- Six of these, side by side, form the wall that the rear edges of carton sheets slide down as they drop onto a pile.
- They stand on two horizontal tubes whose faces lie in one plane. From the wall's lower edge, the lower tube covers 0 to 100 mm and the upper one 375 to 425 mm.
- The sheets' plane is 20 mm in front of the tubes.
- The sheets come over the top of the wall, from belts that end 25 mm behind the sheets' plane.
- Slats stand 320 mm apart, centre to centre.
- Nothing may project past the tubes' outer edges.
- A sheet that bounces back pushes with up to 100 N anywhere on a slat.
- Cut board edges rub on it day and night and must not catch.
- 360 a year.

Board can catch on a raw edge along the slat's face, so the slat is a shallow channel with both long edges folded back to the tubes. The folds also make up the 20 mm between the tubes and the sheets' plane, so no spacers are needed.

It is 2 mm S235, laser-cut and folded at 2 mm inside radius, 100 mm wide and 405 mm long. That leaves 10 mm at each end inside the tubes' outer edges. The folded edges are welded to both tubes, and the end of the tongue at the top to the upper one over its whole width, so that the seam leaves no step there. Then the wall is painted.

A square top end would be a raw edge 20 mm in front of the upper tube, and a sheet whose rear edge came down on it would hang there. So the two folds end 23 mm below the top, and the face runs on as a tongue 26 mm long, bent back by 45° to the upper tube. The tongue is as wide as the slat and covers the raw ends of the folds; a 2 mm slot on each side parts it from them, so that it can be bent. The folds still reach 17 mm up the upper tube.

Between the tubes 275 mm is free. A 100 N push in the middle gives 6.9 N m and about 15 MPa in the channel. A flat 2 mm strip of the same width would see about 100 MPa and give by 3 mm, enough to upset the pile's edge.

CAD program (CadQuery, mm):

```python
"""Wall slat. z = 0 is its lower end, 10 mm above the wall's lower edge; its face lies on y = 0, and its folds and the tongue at its top lead to +y, toward the tubes."""

import cadquery as cq

END_POST_Z = (1115, 1955)
SLAT_D = 20
SLAT_T = 2
WALL_SLAT_W = 100
FOLD_DROP = 23  # the folds end this far below the top, clear of the tongue's bend
LEG_TOP = 1540

w = WALL_SLAT_W
length = LEG_TOP - END_POST_Z[0] - 20
fold_end = length - FOLD_DROP
tip = SLAT_D - SLAT_T / 2 ** 0.5  # at 45 degrees the back of the tongue's end then meets the upper tube
back_end = length - SLAT_T / 2 ** 0.5
back_bend = back_end - (SLAT_D - SLAT_T)

inside = (
    cq.Workplane("XY")
    .box(w - 2 * SLAT_T, SLAT_D - SLAT_T, fold_end, centered=(True, False, False))
    .edges("|Z and <Y").fillet(SLAT_T)
    .translate((0, SLAT_T, 0))
)
channel = (
    cq.Workplane("XY")
    .box(w, SLAT_D, fold_end, centered=(True, False, False))
    .edges("|Z and <Y").fillet(2 * SLAT_T)
    .cut(inside)
)

tongue = (
    cq.Workplane("YZ")
    .polyline([
        (tip, length), (0, length - tip), (0, fold_end),
        (SLAT_T, fold_end), (SLAT_T, back_bend), (SLAT_D, back_end),
    ])
    .close()
    .extrude(w / 2, both=True)
    .edges(cq.selectors.NearestToPointSelector((0, 0, length - tip))).fillet(2 * SLAT_T)
    .edges(cq.selectors.NearestToPointSelector((0, SLAT_T, back_bend))).fillet(SLAT_T)
)

# slots between the folds and the tongue
slots = (
    cq.Workplane("XY", origin=(0, 0, fold_end + SLAT_T / 2))
    .pushPoints([(-w / 2, 0), (w / 2, 0)])
    .box(4 * SLAT_T, 4 * SLAT_T, SLAT_T)
)

result = channel.union(tongue).cut(slots)
```
